- Carries one drive wheel of a toy robot and turns it through a clutch hub.
- Datum: bottom of the blind inner bearing; distances run outward. All mm.
- Inner bearing: bore 2.9, from 0 to 7.8.
- Clutch hub, fixed to the axle: bore 3.46, from 11.2 to 14.2.
- Output gear, loose on the axle: bore 4.6, from 14.2 to 15.1.
- Outer bearing: bore 4.6, from 15.25 to 19.05.
- Wheel, fixed to the axle: bore 2.96, from 19.2 to 26.2.
- Hub and wheel need a firm stop to be pressed against. No running bore may rub on a roughened seat.
- Load: 55 N upward on the tyre at 22.7, and 52 mN m of torque.
- Indoors, greased bearings, no rust.
- 100,000 a year, two in each toy.

Hub and wheel are pressed on from opposite ends, so the thickest part must lie between them. This collar, 4.5 across and 5 long, is the stop for both and also the outer journal. Inward come a 3.5 seat for the hub and a 2.8 journal; outward comes a 3.0 seat for the wheel. The outer bore slides over the wheel's seat with about 0.8 to spare a side, so no bearing touches a knurl.

At 100,000 a year a headed part beats a turned one, and no steel is cut away. Wire of 3.5 is extruded down for the journal and the wheel's seat. The collar takes 5 × (4.5 / 3.5)² = 8.3 of wire, 2.4 diameters, which can be gathered in one blow. Knurls are rolled on both seats, which are drawn plain. Nickel keeps off rust.

Bending where the wheel's seat meets the collar is 55 × 3.5 / 2.65 = 73 MPa. It is of the same order at the end of the inner journal, and low for the cold-heading steel, C10C. The length of 25.5 ends just inside the wheel's face.

The model, in build123d:

```python
"""Axle. The hub is pressed on from the inner end and the wheel from the outer, each over its own knurl and up to the collar; the knurls are drawn plain.
z runs outward from the axle's inner end, which lies 0.6 outward of the brief's datum. AXLE_X, OUTPUT_X and WHEEL_X count from the toy's middle, 15.3 inward of that datum."""

from build123d import *

WHEEL_W = 7
TRACK = 76
OUTPUT_X = (26.5, 29.5, 30.4)
AXLE_X = 15.9
AXLE_L = 25.5
JOURNAL_D, HUB_SEAT_D, AXLE_D, WHEEL_SEAT_D = 2.8, 3.5, 4.5, 3  # the axle's steps, from the inner end; the collar AXLE_D runs in the outer bearing
WHEEL_X = TRACK / 2 - WHEEL_W / 2


def polygon(corners, r=0):
    with BuildSketch() as sketch:
        with BuildLine():
            Polyline(corners, close=True)
        make_face()
        if r:
            fillet(sketch.vertices(), r)
    return sketch.sketch


def axle_profile():
    """(r, z) from the inner end: journal, the hub's seat, the collar, the wheel's seat."""
    hub, collar, wheel = (x - AXLE_X for x in (OUTPUT_X[0], OUTPUT_X[1], WHEEL_X))
    journal, seat, r, stub = JOURNAL_D / 2, HUB_SEAT_D / 2, AXLE_D / 2, WHEEL_SEAT_D / 2
    return [(0, 0), (journal - 0.3, 0), (journal, 0.3), (journal, hub - 0.3), (seat, hub + 0.3), (seat, collar), (r - 0.1, collar), (r, collar + 0.1),
            (r, wheel - 0.3), (r - 0.2, wheel), (stub + 0.15, wheel), (stub, wheel + 0.15), (stub, AXLE_L - 0.3), (stub - 0.3, AXLE_L), (0, AXLE_L)]


with BuildPart() as axle:
    with BuildSketch(Plane.XZ):
        add(polygon(axle_profile()))
    revolve(axis=Axis.Z)

result = axle.part
```
